This plate closes the front underside of a 275 kg robot and carries its two front casters. Datum: the robot's middle, on the wheel axle; x sideways, y to the rear, in mm. Its underside is 128 above the floor.

- Casters: below, at (±275, −347), four M8 each on 60 × 60; up to 1,500 N each. No access from above later.
- Frames welded to its edges: inner faces at x ±353 and y −475.5.
- Skin at the corners: slanted 35° from a front 409 wide, inside radius 68.
- Two 6 mm walls, centred on x ±217, stand on it, but reach down through it from y −275 rearward.
- Ribs welded on top, one over each caster: 5 thick, 26 high, at y −347, from the wall out to x ±325.
- Pivot lugs welded below at x ±296, from y −275 to −190.
- Wheels move behind y −150.
- Laser below: two M5 at (±20, −435), put in from above; its lead needs a 40 mm grommet at (110, −435).

Coolant splashes. 25 a year.

Everything here is outline and holes, so it is one laser-cut plate of 5 mm S235, powder coated once it is welded in.

The outline fills the space between the frames, 706 mm wide, and follows the skin's slanted corners 5 mm inside it. Its rear edge lies at y −185, which leaves 5 mm beyond the lugs for their welds. Two slots, 6.6 mm wide and open to that edge, let the 6 mm walls drop through with 0.3 a side. Ahead of them the plate is whole, so the walls stand on it close to the casters. The ribs carry the casters' load across to the walls, as the plate alone is too thin: 1,500 N, 55 mm out from a wall, would stress a strip 80 mm wide to about 250 N/mm², and S235 yields at 235.

The eight caster holes are 10.5 mm, for the collars of M8 weld nuts on top, so the casters bolt on from below. The laser gets two clearance holes of 5.5 and its lead one of 40. The outer edges are broken by 0.3 mm on both faces, because hands reach them.

CAD program (build123d, mm):

```python
"""Front floor. x and y are from the robot's middle, on the wheel axle; z is up from the ground."""

import math
from functools import cache
from build123d import *

CLEAR = {2: 2.4, 2.5: 2.9, 3: 3.4, 4: 4.5, 5: 5.5, 6: 6.6, 8: 9, 10: 11, 12: 13.5}
WELD_NUT = {5: (10, 4, 7, 0.7), 8: (14, 6.5, 10.5, 0.9)}  # DIN 929: across flats, height, hole for its centring collar, height of that
WELD_HOLE = {m: sizes[2] for m, sizes in WELD_NUT.items()}
BREAK = 0.3  # on the cut edges that a hand meets
HALF_W, HALF_L, BASE_H = 360, 482.5, 383
NOSE, CORNER_ANGLE, CORNER_R = 205, 35, 70  # half width of the front face, slant and radius of the corners
FLANK = HALF_L - (HALF_W - NOSE) * math.tan(math.radians(CORNER_ANGLE))
SKIN = 2
PLATE = 5
FLOOR_Z = 128
BAY = 185
WALL_X = 214
WALL_T = 6
PIVOT_Y = -250
APRON_Y = PIVOT_Y - 25  # front of the walls, where they reach through the floor
CASTER_AT = {-1: (275, -347), 1: (290, 337)}  # front and rear: as far out as they can swivel inside the skirts and past the pivots
CASTER_HOLES = (60, 60)
LOW_LASER_Y = -435
FLOOR_HOLE_X = 110
CABLE_HOLE = 40
DOWN = (Align.CENTER, Align.CENTER, Align.MAX)
CUT = Mode.SUBTRACT
SIDES = (1, -1)


def grid_of(x, y, z=0):
    return [Pos(i * x / 2, j * y / 2, z) for i in SIDES for j in SIDES]


def flipped(places):
    return [at * Rot(180, 0, 0) for at in places]


def drilled(places, d, depth):
    with Locations(*places):
        Cylinder(d / 2, depth, align=DOWN, mode=CUT)


def block(x, y, z, corner=0, mode=Mode.ADD):
    """A block between the given limits, its upright edges rounded if a radius is given."""
    box = Solid.make_box(x[1] - x[0], y[1] - y[0], z[1] - z[0], Plane((x[0], y[0], z[0])))
    add(box.fillet(corner, box.edges().filter_by(Axis.Z)) if corner else box, mode=mode)


def break_outline(part, axis, *ends):
    """Chamfers a flat piece's outline on its first (0) or last (-1) face along an axis."""
    faces = part.faces().sort_by(axis)
    chamfer([edge for end in ends for edge in faces[end].outer_wire().edges()], BREAK)


def about(size, middle=0):
    return middle - size / 2, middle + size / 2


def rounded(*corners):
    """A flat outline. A corner is x, y and, if it has one, its radius."""
    face = Face(Wire.make_polygon([c[:2] for c in corners]))
    for x, y, *r in corners:
        if r:
            face = face.fillet_2d(r[0], [face.vertices().sort_by_distance((x, y, 0))[0]])
    return face if face.normal_at().Z > 0 else -face


def plan(inset=0):
    """The octagon of base and cabinet, drawn in by `inset`."""
    front, side = inset * math.tan(math.radians(CORNER_ANGLE / 2)), inset * math.tan(math.radians(45 - CORNER_ANGLE / 2))
    quarter = [(NOSE - front, HALF_L - inset), (HALF_W - inset, FLANK - side)]
    half = [(x, -y) for x, y in quarter] + quarter[::-1]
    return rounded(*[(k * x, k * y, CORNER_R - inset) for k in SIDES for x, y in half])


def casters(end):
    x, y = CASTER_AT[end]
    return [Pos(side * x, y, FLOOR_Z) for side in SIDES]


def caster_screws(end):
    return [at * hole for at in casters(end) for hole in grid_of(*CASTER_HOLES)]


def under_screws(y, pitch):
    return [Pos(side * pitch / 2, y, FLOOR_Z + PLATE) for side in SIDES]


LOW_LASER_SCREWS = under_screws(LOW_LASER_Y, 40)


def floor(end):
    with BuildPart() as part:
        extrude(Pos(0, 0, FLOOR_Z) * plan(SKIN + PLATE), PLATE)
        block(about(800), sorted((end * BAY, -end * 500)), about(800), mode=CUT)
        drilled(flipped(caster_screws(end)), WELD_HOLE[8], PLATE)
        break_outline(part, Axis.Z, 0, -1)
    return part.part


FRONT_HOLES = under_screws(LOW_LASER_Y, 2 * FLOOR_HOLE_X)[:1]


@cache
def make_front_floor():
    with BuildPart() as part:
        add(floor(-1))
        drilled(LOW_LASER_SCREWS, CLEAR[5], PLATE)
        drilled(FRONT_HOLES, CABLE_HOLE, PLATE)
        for side in SIDES:
            block(about(WALL_T + 0.6, side * (WALL_X + WALL_T / 2)), (APRON_Y - 0.5, 0), (0, BASE_H), mode=CUT)
    return part.part


result = make_front_floor()
```
